- Closes the front of a crawler's hull and carries a full 180 kg spray tank.
- Datum: the hull's front face, its centreline and the top of its side flanges, which reach 390 mm out. "Back" is from the front face.
- Two M8 bolts per machine hold it to the flanges, 454.5 mm back, 362 mm out. Four M6 bolts enter the front wall, 235 mm out, 25 and 45 mm down. The same bolts hold the posts of the tank's guard, 50 mm wide. The wall's top edge lies 3 mm down.
- Two cross tubes stiffen it from below, 93 and 323 mm back.
- The tank's flat underside covers about 334 × 770 mm.
- The engine base's front is 622 mm back. Foam on it, 10 mm thick and 20 mm high, must be pressed to keep water out.
- Through the top: lift out a battery standing 488 to 565 mm back, 100 to 280 mm left; reach a control box 478 to 598 mm back, from 135 mm right to 65 mm left. The opening takes a sealed cover.
- The engine's cowl and starter housing hang over the top, 8 to 312 mm right and at least 48 mm up, and reach forward to 478 mm back. No cover screw can be driven under them.
- Rain, mud. 300 a year.

Between the cross tubes the tank presses with 1,800 N / (0.334 × 0.77) = 7 kPa. A 3 mm sheet over 230 mm then sees about 31 MPa, or 93 MPa in a 3 g bump. So S235 of 3 mm is enough, laser-cut and bent.

The sheet is 780 mm wide, the full width of the flanges. Its rear edge turns up 18 mm and stops 7 mm from the engine base, which squeezes the foam by 30%. The upturned lip also stiffens the edge beside the opening.

In front, two 60 mm tabs turn down over the hull's wall and take the M6 bolts. Small notches beside each keep the bends from tearing. Beside and between the tabs, the deck leaves a slot 3 mm high over the wall's edge, about 490 mm long in all, and the notches open into the hull too, so unsealed they would let in rain and mud. Once the deck is bolted on, a 5 mm bead of elastic sealant is therefore pressed into the slot from the front, right into the hull's corners. The four notches are filled too, and wiped flush before the tank is set down, since its underside reaches over them. Whoever lifts the deck off must cut the bead, and lay a new one afterwards.

The opening is 129 × 435 mm with 10 mm corners. It lies over the battery and most of the control box; the box's rear edge stays 15 mm under the deck, since the lip needs its strip of sheet. The engine hangs over the right 127 mm of the box, so a hand must reach in there from the left, where 293 mm of the opening are clear of the cowl. Six holes round it take pressed-in M6 nuts, so the cover's screws need no nut held from below.

The part in CadQuery (millimetres):

```python
"""Deck. x runs forward, y to the left and z up. The origin lies on the centreline, 568 mm behind the hull's front face and 405 mm under the top of its flanges."""

import cadquery as cq

SIDES = (-1, 1)
CLEAR = {4: 4.5, 5: 5.5, 6: 6.6, 8: 9, 10: 11, 20: 21}  # clearance holes
CLINCH_HOLE = 8.7  # self-clinching nut M6
SHEET = 3
HULL_FRONT = 568
FLANGE_HALF = 390
HULL_TOP = 405
DECK = HULL_TOP + SHEET
BASE_FRONT = -54
DECK_HATCH = (-15, 114, -150, 285)
HATCH_LAP = 20
HATCH_R = 10
PAD_GAP = 7
DECK_REAR, DECK_LIP = BASE_FRONT + PAD_GAP, 18  # the deck's rear edge turns up, and presses a foam strip on the engine base
TANK_L = 484
TANK_X = 396
RAIL_D = 25
RAIL_GAP = 4
RAIL_HALF_L = (TANK_L + RAIL_D) / 2 + RAIL_GAP
REAR_POST_Y = 362
FRONT_POST_Y = 235
POST_W = 50
POST_BOLT_X = TANK_X - RAIL_HALF_L - 24
TAB_BOLTS_Z, TAB_BOTTOM = (380, 360), 348


def rounded(x0, x1, y0, y1, z0, z1, radius):
    return (
        cq.Workplane("XY", origin=((x0 + x1) / 2, (y0 + y1) / 2, z0))
        .rect(x1 - x0, y1 - y0)
        .extrude(z1 - z0)
        .edges("|Z")
        .fillet(radius)
    )


DECK_BOLTS = [(POST_BOLT_X, side * REAR_POST_Y) for side in SIDES]
TAB_BOLTS = [(side * FRONT_POST_Y, z) for side in SIDES for z in TAB_BOLTS_Z]
HATCH_BOLT = HATCH_LAP / 2  # from the opening's edge
COVER_REAR, COVER_FRONT, COVER_RIGHT, COVER_LEFT = (edge + way * HATCH_BOLT for edge, way in zip(DECK_HATCH, SIDES * 2))
DECK_HATCH_BOLTS = [(COVER_REAR, 10), (COVER_REAR, 150), (30, COVER_LEFT), (COVER_FRONT, COVER_LEFT), (COVER_FRONT, 70), (COVER_FRONT, COVER_RIGHT)]  # none lies under the engine

edge, tab = HULL_FRONT - 2 * SHEET, POST_W + 10

# bends have an inside radius of SHEET
deck = (
    cq.Workplane("XZ")
    .moveTo(DECK_REAR, HULL_TOP + DECK_LIP)
    .lineTo(DECK_REAR, HULL_TOP + 2 * SHEET)
    .tangentArcPoint((2 * SHEET, -2 * SHEET))
    .lineTo(HULL_FRONT, HULL_TOP)
    .lineTo(HULL_FRONT, DECK)
    .lineTo(DECK_REAR + 2 * SHEET, DECK)
    .tangentArcPoint((-SHEET, SHEET))
    .lineTo(DECK_REAR + SHEET, HULL_TOP + DECK_LIP)
    .close()
    .extrude(FLANGE_HALF, both=True)
)

for side in SIDES:  # two tabs turn down over the front wall; sealant fills their notches, and the slot over the wall's edge
    notch = (
        cq.Workplane("XY", origin=(edge, side * FRONT_POST_Y, HULL_TOP))
        .box(HULL_FRONT - edge, tab + 2 * SHEET, SHEET, centered=(False, True, False))
    )
    folded_tab = (
        cq.Workplane("XZ", origin=(0, side * FRONT_POST_Y, 0))
        .moveTo(edge, DECK)
        .lineTo(HULL_FRONT - SHEET, DECK)
        .tangentArcPoint((2 * SHEET, -2 * SHEET))
        .lineTo(HULL_FRONT + SHEET, TAB_BOTTOM)
        .lineTo(HULL_FRONT, TAB_BOTTOM)
        .lineTo(HULL_FRONT, HULL_TOP - SHEET)
        .tangentArcPoint((-SHEET, SHEET))
        .lineTo(edge, HULL_TOP)
        .close()
        .extrude(tab / 2, both=True)
    )
    deck = deck.cut(notch).union(folded_tab)

top = cq.Workplane("XY", origin=(0, 0, DECK))
front = cq.Workplane("YZ", origin=(HULL_FRONT + SHEET, 0, 0))

deck = deck.copyWorkplane(front).pushPoints(TAB_BOLTS).hole(CLEAR[6] + 1)
deck = deck.copyWorkplane(top).pushPoints(DECK_BOLTS).hole(CLEAR[8])
deck = deck.cut(rounded(*DECK_HATCH, HULL_TOP, DECK, HATCH_R))
deck = deck.copyWorkplane(top).pushPoints(DECK_HATCH_BOLTS).hole(CLINCH_HOLE)

result = deck
```
